A robot's base joint ends its travel against a stop that slides along a fixed 45 mm steel bar. We need the sacrificial element behind that stop, one at each end of the bar. It sits round the bar between two flat steel end caps, which will be turned to centre it. There is room for 120 mm of length between the caps and 80 mm of diameter. In normal use it must stand 29 kN along the bar again and again without setting. If the arm overruns with its power already cut, it must absorb 3.6 kJ as evenly as it can, because the arm and its base feel the same force. It is then replaced. The surroundings are a dry shop with welding fume. 60 are needed a year.

The piece has to be stiff at 29 kN and then collapse steadily, which a thin round tube does by folding ring after ring. I take 6063-T6, which is ductile enough to fold, at 70 mm outside with a 2.5 mm wall. The section is π x 67.5 x 2.5 = 530 mm², so 29 kN gives 55 MPa, far below yield.

I estimate a mean folding force of 70 kN. Over 75 mm of the 105 mm length that absorbs about 5.2 kJ, against the 3.6 asked. The first fold will peak higher, so samples must be crushed before release. The 65 mm bore leaves 10 mm all round the bar for folds that turn inward.

It is sawn square from stock tube and has no other feature. A hole or notch would change the folding force, and a plain length is cheap to replace.

CAD program (build123d, mm):

```python
"""Crush tube."""

from build123d import *

CRUSH_D = 70
CRUSH_WALL = 2.5
CRUSH_L = 105


def outline(points):
    """A sketch through corners (x, y), or (x, y, radius) where they are rounded."""
    face = Face(Wire.make_polygon([p[:2] for p in points]))
    for x, y, radius in (p for p in points if len(p) > 2):
        face = face.fillet_2d(radius, [face.vertices().sort_by_distance((x, y, 0))[0]])
    return face if face.normal_at().Z > 0 else -face


def profile(points):
    """A half section through (radius, z), to revolve about Z."""
    return Plane.XZ * outline(points)


def turned(points):
    return Solid.revolve(profile(points), 360, Axis.Z)


def tube(d, bore, z0, z1):
    return turned([(bore / 2, z0), (d / 2, z0), (d / 2, z1), (bore / 2, z1)])


d = CRUSH_D
bore = CRUSH_D - 2 * CRUSH_WALL
z0 = 0
z1 = CRUSH_L

with BuildPart() as plain:
    add(tube(d, bore, z0, z1))

result = plain.part
```
